A camera lift in a drone runs on two parallel rods, 300 a year. Each stands in a lower socket 5 mm deep and an upper one 4 mm deep, both of 6.4 mm bore, with a 3 mm floor and a 3.4 mm hole through it on the axis. The carriage between them is 55 mm long, travels 80 mm and should keep 1 mm free at each end; it slides on polymer bushes of 6 mm bore, and carries up to 60 N at 55 mm from the plane of the rods, in dust and damp.

The length follows from the travel: 55 + 80 + 2 x 1 mm between the sockets, plus 5 and 4 mm inside them, makes 146 mm.

The bushes fix the diameter at 6 mm. The load's lever puts 60 N x 55 mm / 2 = 1.65 N·m on each rod. Even if one section took all of it, the stress would be 1,650 / 21.2 mm³ = 78 MPa, so aluminium is strong enough, at a third of steel's weight.

Polymer bushes want a smooth and hard partner. The rod is sawn from bar and ground, and is so far specified bare. That falls short: 6061 bears the damp, but it is soft, and dust that beds in the bushes would score it. It must be hard-anodised. A coat of 25 µm adds about 0.025 mm to the diameter, so the rod is ground to 5.975 mm first, and its tapped holes are plugged in the bath; its wear in dust is to be tested.

Both ends are tapped M3, 8 mm deep, for screws through the socket floors. The sockets' play lets the rods be set parallel before those are tightened. Chamfers of 0.4 mm lead the rod into the bushes without cutting them.

The model, in CadQuery:

```python
"""Guide rod."""

import math
import cadquery as cq

GUIDE_D = 6
GUIDE_LENGTH = 146

TAP_DRILL = 2.5  # blind M3 holes


def tapped(depth, drilled):
    """A blind M3 hole under the origin, with its tap drill's run-out and point."""
    point = TAP_DRILL / 2 / math.tan(math.radians(59))
    return (
        cq.Workplane("XZ")
        .polyline([(0, 0), (0, -drilled - point), (TAP_DRILL / 2, -drilled), (TAP_DRILL / 2, -depth), (1.5, -depth), (1.5, 0)])
        .close()
        .revolve(360, (0, 0), (0, 1))
    )


GUIDE_TAP = (8, 10)  # thread and drill, at each end

hole = tapped(*GUIDE_TAP)

result = (
    cq.Workplane("XY")
    .circle(GUIDE_D / 2)
    .extrude(GUIDE_LENGTH)
    .edges("%CIRCLE")
    .chamfer(0.4)
    .cut(hole.rotate((0, 0, 0), (1, 0, 0), 180))
    .cut(hole.translate((0, 0, GUIDE_LENGTH)))
)
```
